A floor robot's fan draws litter into a box that the cleaner lifts out and empties. Positions are from the robot's centre on the floor: x forward, y left, z up, in mm.

1. The box stands on ribs at z 138.5. A separate lid closes it at z 258.
2. Its neighbours are a tank with walls at x -135 and y 120, joined by a 50 radius, and another tank's handle at y 53.5.
3. Air comes up a fixed duct stub at (-33, 86). Outside, the stub is 18 x 40 at z 130, and tapers by 0.6 degrees a side up to z 168.
4. Air leaves forward into a fan at y 86, z 205. The fan's foam ring has a 38 bore and reaches back to x 8.5 when free, from a seat at x 12.5.
5. Above z 240 the space is free to x 60.
6. A filter 16 thick, 56 wide and 112 high, with a foam edge all round, stands before the fan. A rib under the lid reaches down to z 253 and closes the way over it.
7. It holds 0.3 L of litter at 11.5 L/s and 1.1 kPa of suction.
8. Two fingers lift it out. 2,000 a year.

Litter must stay in when the fan stops, so the air enters through a chimney that rises inside the box to z 228. Litter drops behind it, where about 43 cm² x 8.65 cm = 0.37 L are free. The chimney slips over the duct stub with 0.15 mm a side and the same taper. This also keeps the box pressed against the fan's foam ring.

The box is moulded in ABS, with its mouth at the top and 0.6 degrees of draft. At the top it measures 142.5 x 63 mm, and the rear left corner has a 47.5 mm radius to follow the tank. Under 1.1 kPa the long side, 3 mm thick, bows by roughly 0.2 mm. At half the thickness it would be eight times that.

Ribs on both side walls hold the filter in a gap of 16.2 mm at the floor, which widens upward. The box is 54.6 mm wide inside at the floor, so the filter's foam edge gives way by 1.4 mm there. A slide of the mould forms the 36 mm opening to the fan, inside the ring's bore. At the front edge a ledge 40 mm wide stands out 14 mm for two fingers.

CAD program (OpenSCAD, mm):

```openscad
// Dust box.

$fn = 192;

eps = 0.01;
THIN = 2;  // walls of the chimney and of the duct stub
THICK = 3;  // walls and floor of the box, and its ledge
DRAFT = 0.6;  // tall walls
LEDGE_Z = 130;  // duct stub and chimney are measured at this height
TANK_Z = 138.5;
// the clean tank wraps round the waste tank and the dust box
NOTCH_X = -135;
NOTCH_W = 120;
NOTCH_R = 50;
BOX_TOP = 258;
DUST = [54.5, NOTCH_W - 2.5, 10];
// way from the duct into the dust box
AIR_AT = [-33, 86];
AIR_SIZE = [14, 36];
CHIMNEY_TOP = 228;
FAN_Y = 86;
FAN_Z = 205;
DUST_FRONT = DUST[2];
FILTER_X = [-16.5, -0.5];

floor_z = TANK_Z + THICK;
bore = THIN + 0.15;

// A quarter of a cone, between the +x and +y axes.
module quarter_cone(h, r1, r2) {
    rotate_extrude(angle = 90)
        polygon([[0, 0], [r1, 0], [r2, h], [0, h]]);
}

// A rounded block from z0 to z1. It narrows toward z1 by the taper, and has its true size at z0, or at "at".
// The radii go round from the corner (x0, y0) by way of (x1, y0).
module prism(x0, x1, y0, y1, radii, z0, z1, taper = 0, at = undef) {
    low = min(z0, z1);
    high = max(z0, z1);
    true_z = is_undef(at) ? z0 : at;
    slope = sign(z1 - z0) * tan(taper);
    corners = [[x0, y0, 1, 1], [x1, y0, -1, 1], [x1, y1, -1, -1], [x0, y1, 1, -1]];
    hull()
        for (i = [0:3]) {
            c = corners[i];
            r = radii[i];
            translate([c[0] + c[2] * r, c[1] + c[3] * r, low])
                rotate([0, 0, 180 + 90 * i])
                    quarter_cone(h = high - low,
                                 r1 = r - (low - true_z) * slope,
                                 r2 = r - (high - true_z) * slope);
        }
}

module air_way(grow, z0, z1, taper, at) {
    size = AIR_SIZE / 2 + [grow, grow];
    r = 1.5 + grow;
    prism(AIR_AT[0] - size[0], AIR_AT[0] + size[0],
          AIR_AT[1] - size[1], AIR_AT[1] + size[1],
          [r, r, r, r], z0, z1, taper, at);
}

module flue(grow, z0, z1) {
    air_way(grow, z0, z1, DRAFT, LEDGE_Z);
}

// The dust box's share of the notch, with its true size at the top.
module box_body(inset, z0, z1) {
    r = NOTCH_R - 2.5 - inset;
    small = max(7 - inset, 1.5);
    prism(NOTCH_X + 2.5 + inset, DUST_FRONT - inset,
          DUST[0] + inset, DUST[1] - inset,
          [small, small, small, r], z0, z1, DRAFT, BOX_TOP);
}

module open_box() {
    difference() {
        box_body(0, BOX_TOP, TANK_Z);
        box_body(THICK, BOX_TOP + eps, floor_z);
    }
}

module guide() {
    size = [3.4, 13];
    h = BOX_TOP - 12 - floor_z;
    loss = 2 * h * tan(DRAFT);
    linear_extrude(height = h, scale = [1 - loss / size[0], 1 - loss / size[1]])
        square(size, center = true);
}

module fan_opening() {
    x0 = DUST_FRONT - 4.5;
    x1 = 80;
    translate([x0, FAN_Y, FAN_Z])
        rotate([0, 90, 0])
            cylinder(h = x1 - x0,
                     r1 = 18 + (x0 - DUST_FRONT) * tan(1),
                     r2 = 18 + (x1 - DUST_FRONT) * tan(1));
}

difference() {
    union() {
        open_box();
        flue(bore + THIN, floor_z, CHIMNEY_TOP);

        // for the filter
        intersection() {
            for (x = [FILTER_X[0] - 1.8, FILTER_X[1] + 1.8], y = [DUST[0], DUST[1]])
                translate([x, y, floor_z])
                    guide();
            box_body(1, BOX_TOP, TANK_Z);
        }

        // two fingers lift the box by it
        prism(DUST_FRONT - 2, DUST_FRONT + 14, FAN_Y - 20, FAN_Y + 20,
              [1.5, 1.5, 1.5, 1.5], BOX_TOP, BOX_TOP - THICK, 2);
    }
    flue(bore, TANK_Z - eps, CHIMNEY_TOP + eps);
    air_way(bore + 0.7, TANK_Z - eps, TANK_Z + 1.5, 35, TANK_Z);
    fan_opening();
}
```
